A vacuum gripper hangs from a robot's tool flange by this part. The flange is 99 mm across and has six M8 threads, 15 mm deep, on an 80 mm circle, a 50 mm pilot bore 6 mm deep, and an 8 mm dowel that stands out 8 mm, 40 mm from the centre, midway between two of the threads and on the gripper's lengthwise centre line. The gripper's body is an aluminium profile 130 mm wide with a flat top; two T-slots for M6 nuts run along it, 92 mm apart. It should be possible to take the gripper off while the adapter stays on the flange. Load and gripper weigh 20 kg together, and the wrist can twist with 107 N·m. Every millimetre of height costs reach, so at most 20 mm is allowed between flange and gripper. One per robot, 300 a year.

The two bolt patterns do not match and their screws enter from opposite sides, so I mill a plate from 6061-T6 in two set-ups, one from each face. It is 140 x 130 mm with cut corners, as wide as the gripper, and 16 mm thick.

Six M8 screws go up into the flange from below. Their heads lie in wells 8.5 mm deep, so the gripper's flat top can close over them, and 7.5 mm of plate stays under each head. A 4 mm high spigot centres the plate, and a reamed hole takes the dowel.

Four M6 screws go down into the T-slots. They stand 77 mm from the centre, well outside the 99 mm flange, so a key reaches them from above and the gripper comes off alone. At that radius 107 N·m asks 350 N of friction from each, which needs about 2.3 kN of clamping at a friction of 0.15.

CAD program (build123d, mm):

```python
"""Gripper adapter."""

import math
from typing import NamedTuple
from build123d import *

PILOT = 0.045  # a side, off the shaft: the large spigots
LEAD_IN = 0.5
CLEARANCE = {2.5: 2.9, 3: 3.4, 4: 4.5, 5: 5.5, 6: 6.6, 8: 9, 10: 11, 12: 13.5}
TOOL_CIRCLE = 40
TOOL_PILOT = 25
TOOL_DOWEL = 8
ADAPTER, ADAPTER_CORNER, ADAPTER_SCREW_X = (140, 130, 16), 16, 62
SLOT_Y = 46
ADAPTER_WELL = 8.5
UP = (0, 0, 1)
DOWN = (0, 0, -1)
ON_BASE = (Align.CENTER, Align.CENTER, Align.MIN)


class Holes(NamedTuple):
    """Like holes: each place is a mouth and the way in. A tapped hole is d = its major diameter, as deep as its thread."""
    places: list
    d: float
    depth: float
    pitch: float = 0
    through: bool = False
    sink: float = 0
    reamed: bool = False


def polar(radius, angle):
    return radius * math.cos(math.radians(angle)), radius * math.sin(math.radians(angle))


def circle_of(radius, count, start=0):
    return [polar(radius, start + 360 * k / count) for k in range(count)]


def corners(x, y):
    return [(x, y), (-x, y), (-x, -y), (x, -y)]


def axial(points, z, way):
    return [((x, y, z), way) for x, y in points]


def cleared(places, m, depth, sunk=False):
    return Holes(places, CLEARANCE[m], depth, through=True, sink=2.24 * m if sunk else 0)


def drill(*patterns):
    for holes in patterns:
        with Locations(*[Plane(at, z_dir=way) for at, way in holes.places]):
            with Locations((0, 0, -1)):
                Cylinder(holes.d / 2, holes.depth + 1 + holes.through, align=ON_BASE, mode=Mode.SUBTRACT)
                if holes.sink:
                    Cone(holes.sink / 2 + 1, 1, holes.sink / 2, align=ON_BASE, mode=Mode.SUBTRACT)
            if holes.pitch and not holes.through:
                Cylinder((holes.d - holes.pitch) / 2, holes.depth + 2 * holes.pitch, align=ON_BASE, mode=Mode.SUBTRACT)


def outline_sketch(points, plane=Plane.XY):
    area = sum(a[0] * b[1] - b[0] * a[1] for a, b in zip(points, [*points[1:], points[0]]))
    with BuildSketch(plane) as sketch:
        Polygon(*(points if area > 0 else points[::-1]), align=None)
    return sketch.sketch


def turned(outline, about=Axis.Z, mode=Mode.ADD):
    """Revolves an outline of (radius, length along the axis)."""
    revolve(outline_sketch(outline, Plane.XZ if about == Axis.Z else Plane.ZX), about, mode=mode)


def chamfered(*points):
    """An outline in which a third number breaks that corner."""
    out = []
    for before, (r, z, *size), after in zip([points[-1], *points], points, [*points[1:], points[0]]):
        for other in (before, after) if size else ():
            step = size[0] / math.dist((r, z), other[:2])
            out.append((r + (other[0] - r) * step, z + (other[1] - z) * step))
        if not size:
            out.append((r, z))
    return out


TOOL_BOLTS = circle_of(TOOL_CIRCLE, 6, 30)
ADAPTER_SCREWS = corners(ADAPTER_SCREW_X, SLOT_Y)
ADAPTER_HOLES_ABOVE = [cleared(axial(ADAPTER_SCREWS, 0, DOWN), 6, ADAPTER[2]), Holes(axial(ADAPTER_SCREWS, 0, DOWN), 11, ADAPTER_WELL),
                       Holes(axial([(-TOOL_CIRCLE, 0)], 0, DOWN), TOOL_DOWEL + 0.05, ADAPTER[2], through=True, reamed=True)]
ADAPTER_HOLES_BELOW = [cleared(axial(TOOL_BOLTS, -ADAPTER[2], UP), 8, ADAPTER[2]), Holes(axial(TOOL_BOLTS, -ADAPTER[2], UP), 15, ADAPTER_WELL)]


def octagon_sketch(length, width, corner):
    with BuildSketch() as sketch:
        Rectangle(length, width)
        chamfer(sketch.vertices(), corner)
    return sketch.sketch


with BuildPart() as adapter:
    extrude(octagon_sketch(*ADAPTER[:2], ADAPTER_CORNER), -ADAPTER[2])
    turned(chamfered((0, 0), (TOOL_PILOT - PILOT, 0), (TOOL_PILOT - PILOT, 4, LEAD_IN), (0, 4)))
    drill(*ADAPTER_HOLES_ABOVE, *ADAPTER_HOLES_BELOW)

result = adapter.part
```
